At each end of a gantry's travel a hydraulic buffer catches a two-tonne carriage. We need the piece that holds the buffer on top of the beam.

- Beam top is the datum: flat steel, 250 mm wide, weldable.
- Buffer axis: horizontal, along the beam, 105 mm above the datum.
- Buffer flange: 70 mm wide, 120 mm high, 16 mm thick, with four M10 screws at 22 mm to each side of the axis and 47 mm above and below it. It must bear fully.
- Force: 31 kN along the axis, pushing the flange against the part. Rare.
- Behind the part stands a gusset, 10 mm thick and 88 mm high, welded to it and to the beam.
- Quantity: 24 a year.

The buffer pushes 105 mm above the beam, so this is a short upright in bending. I saw it from S235 flat, 70 x 30 mm, as wide as the flange, and cut it 180 mm long. That covers the flange, whose top is at 165 mm.

Alone it would fail: 31 kN x 105 mm on a section modulus of 70 x 30²/6 = 10,500 mm³ gives 310 MPa, above yield. With the gusset reaching 88 mm, the free lever is 17 mm and the stress about 50 MPa.

The four M10 threads go right through the 30 mm. They only locate the buffer, because the blow presses its flange home. They are tapped after welding, so that heat doesn't spoil them and they can be set out from the beam's top. Paint follows.

CAD program (build123d, mm):

```python
"""X stop."""

from collections import namedtuple
from build123d import *

OUT, IN, BACK, FRONT, UP, DOWN = (Vector(v) for v in ((1, 0, 0), (-1, 0, 0), (0, 1, 0), (0, -1, 0), (0, 0, 1), (0, 0, -1)))
ON_Z = (Align.CENTER, Align.CENTER, Align.MIN)


def both(v):
    return -v, v


def grid(xs, ys):
    return [(x, y) for x in xs for y in ys]


COLUMN = 300
CAP_Z = 3600
CAP_T = 20
HEAD_Z = CAP_Z + 2 * CAP_T
SEAT_T = 20
SEAT_Z = HEAD_Z + COLUMN
BEAM_H = 350
FOOT_T = 20
BEAM_Z = SEAT_Z + SEAT_T + FOOT_T
BEAM_TOP = BEAM_Z + BEAM_H
Guide = namedtuple("Guide", "w h pitch screw bore block_w block_h block_l steel_l holes thread")
GUIDE_45 = Guide(45, 31.1, 105, 12, (20, 17), 86, 60, 139, 97, grid(both(30), both(30)), 12)
PAD_T = 20
BUFFER_SCREWS = grid(both(22), both(47))
X_SEAT_T = 10
SADDLE_Z = BEAM_TOP + PAD_T + GUIDE_45.block_h + X_SEAT_T
SADDLE_T = 20
SADDLE_TOP = SADDLE_Z + SADDLE_T
X_STOP = (70, 30, 180)
X_BUFFER_Z = SADDLE_TOP - 5


def rounds(d, points, way, length, mode=Mode.ADD):
    with Locations(*[Plane(Vector(p), z_dir=way) for p in points]):
        Cylinder(d / 2, length, align=ON_Z, mode=mode)


def holes(d, points, way, depth):
    rounds(d, points, way, depth, Mode.SUBTRACT)


with BuildPart() as part:
    Box(*X_STOP, align=ON_Z)
    holes(10, [(x, X_STOP[1] / 2, X_BUFFER_Z - BEAM_TOP + z) for x, z in BUFFER_SCREWS], FRONT, X_STOP[1])

result = part.part
```
